- The face to which users bolt grippers on a robot arm. It also closes the housing behind it. Depths are from the tool face.
- Tools fit ISO 9409-1-50-4-M6: boss 63 mm, recess 31.5 mm and 6.2 deep, four M6 on a 50 mm circle at 45°, 6 mm dowel at 0°.
- The housing is a ring with a 62 mm bore. Its seat for this part is 81.2 mm across and lies 12.3 mm deep; its end lies 8.8 mm deep. The seat has eight M3 threads on a 72 mm circle from 22.5°, and a 3 mm pin at 180°. An O-ring lies in the ring.
- A power plug behind reaches to 15.0 mm deep, up to 29 mm from the axis; leads cross the middle.
- Peak loads: 56 N m tilting, 42 N m twisting.
- Spray and dust, IP54. Tools are changed often.
- 1,000 a year.

Tools are screwed on and off here, so the threads need a strong alloy. I turn the flange from 7075-T6, drill, tap and ream it, and polish it.

A spigot of 61.97 mm centres it in the ring's 62 mm bore. The rim is 3.5 mm thick and ends level with the ring. Its eight M3 screws are countersunk, and their heads clear the 63 mm boss by 1 mm. Tilting at 56 N m pulls the most loaded one with 4 × 56 / (8 × 0.072) = 390 N.

The plug would foul a flat back, since the spigot reaches 15.3 mm deep. So the back is hollowed in two steps, 1 mm deep across 58 mm and 2 mm deep across 36 mm for the leads. That still leaves 7.1 mm under the recess. The M6 threads are 10 mm deep and stay blind, with 2.3 mm of metal beyond the tap drill's full width and 0.8 mm beyond its point, so no spray gets through them.

CAD program (build123d, mm):

```python
"""Tool flange. z points out toward the tool; the tool face lies at z = 97.3, so a depth in the brief is 97.3 - z."""

import math
from build123d import *

TOOL_DROP = 97.3  # from the origin to the tool face
LEAD_IN = 0.5
TOOL_RING_END = 88.5
TOOL_ROOM_R = 31
TOOL_BOSS, TOOL_RECESS, TOOL_RECESS_DEPTH, TOOL_PCD, TOOL_M, TOOL_THREAD, TOOL_DOWEL, TOOL_DOWEL_DEPTH = 63, 31.5, 6.2, 50, 6, 10, 6, 7
TOOL_PLATE_D = 81
TOOL_PLATE_T = 3.5
TOOL_PLATE_PCD = 72
TOOL_SPIGOT = 3
TOOL_PIN = 3
TOOL_POCKET, TOOL_RELIEF = (36, 2), (58, 1)  # the flange is hollowed in two steps, for the leads and the power plug
CLEARANCE = {2: 2.4, 2.5: 2.9, 3: 3.4, 4: 4.5, 5: 5.5, 6: 6.6}
PITCH = {2: 0.4, 2.5: 0.45, 3: 0.5, 4: 0.7, 5: 0.8, 6: 1, 10: 0.75, 12: 1}
CSK_HOLE = 6.9
PLAY = 0.03


def circle_of(d, count, start=0):
    """Points on a bolt circle."""
    turns = [math.radians(start + 360 * k / count) for k in range(count)]
    return [(d / 2 * math.cos(t), d / 2 * math.sin(t)) for t in turns]


def turned(profile, plane=Plane.XY):
    """A body turned about a plane's z from a half section of (radius, z)."""
    with BuildPart() as body:
        with BuildSketch(Plane(plane.origin, plane.x_dir, -plane.y_dir)):
            Polygon(*profile, align=None)
        revolve(axis=Axis(plane.origin, plane.z_dir))
    return body.part


def drills(points, d, z0, z1, plane=Plane.XY):
    """The holes of a pattern, as bodies to take away."""
    return [Solid.make_cylinder(d / 2, abs(z1 - z0), Plane(plane.from_local_coords((x, y, min(z0, z1))), plane.x_dir, plane.z_dir)) for x, y in points]


def tapped(points, m, z, depth, plane=Plane.XY):
    """Blind threads from z, each with its tap drill's run-out."""
    return drills(points, m, z, z + depth, plane) + drills(points, m - PITCH[m], z + depth, z + depth + math.copysign(2 * PITCH[m], depth), plane)


TOOL_PLATE_Z = TOOL_RING_END - TOOL_PLATE_T
TOOL_PLATE_HOLES, TOOL_HOLES, TOOL_DOWEL_HOLE = circle_of(TOOL_PLATE_PCD, 8, 22.5), circle_of(TOOL_PCD, 4, 45), circle_of(TOOL_PCD, 1)
TOOL_PIN_HOLE = circle_of(TOOL_PLATE_PCD, 1, 180)
SPIGOT_Z = TOOL_PLATE_Z - TOOL_SPIGOT
TOOL_FLANGE_PROFILE = [(0, SPIGOT_Z + TOOL_POCKET[1]), (TOOL_POCKET[0] / 2, SPIGOT_Z + TOOL_POCKET[1]), (TOOL_POCKET[0] / 2, SPIGOT_Z + TOOL_RELIEF[1]),
                       (TOOL_RELIEF[0] / 2, SPIGOT_Z + TOOL_RELIEF[1]), (TOOL_RELIEF[0] / 2, SPIGOT_Z), (TOOL_ROOM_R - PLAY / 2 - LEAD_IN, SPIGOT_Z),
                       (TOOL_ROOM_R - PLAY / 2, SPIGOT_Z + LEAD_IN), (TOOL_ROOM_R - PLAY / 2, TOOL_PLATE_Z), (TOOL_PLATE_D / 2, TOOL_PLATE_Z), (TOOL_PLATE_D / 2, TOOL_RING_END),
                       (TOOL_BOSS / 2, TOOL_RING_END), (TOOL_BOSS / 2, TOOL_DROP - 1), (TOOL_BOSS / 2 - 1, TOOL_DROP), (TOOL_RECESS / 2 + 1, TOOL_DROP), (TOOL_RECESS / 2, TOOL_DROP - 1),
                       (TOOL_RECESS / 2, TOOL_DROP - TOOL_RECESS_DEPTH), (0, TOOL_DROP - TOOL_RECESS_DEPTH)]

with BuildPart() as flange:
    add(turned(TOOL_FLANGE_PROFILE))
    add(tapped(TOOL_HOLES, TOOL_M, TOOL_DROP, -TOOL_THREAD) + drills(TOOL_DOWEL_HOLE, TOOL_DOWEL, TOOL_DROP, TOOL_DROP - TOOL_DOWEL_DEPTH), mode=Mode.SUBTRACT)
    add(drills(TOOL_PIN_HOLE, TOOL_PIN, TOOL_PLATE_Z, TOOL_RING_END), mode=Mode.SUBTRACT)
    with Locations(*[(x, y, TOOL_RING_END) for x, y in TOOL_PLATE_HOLES]):
        CounterSinkHole(CLEARANCE[3] / 2, CSK_HOLE / 2, depth=TOOL_PLATE_T, counter_sink_angle=90)

result = flange.part
```
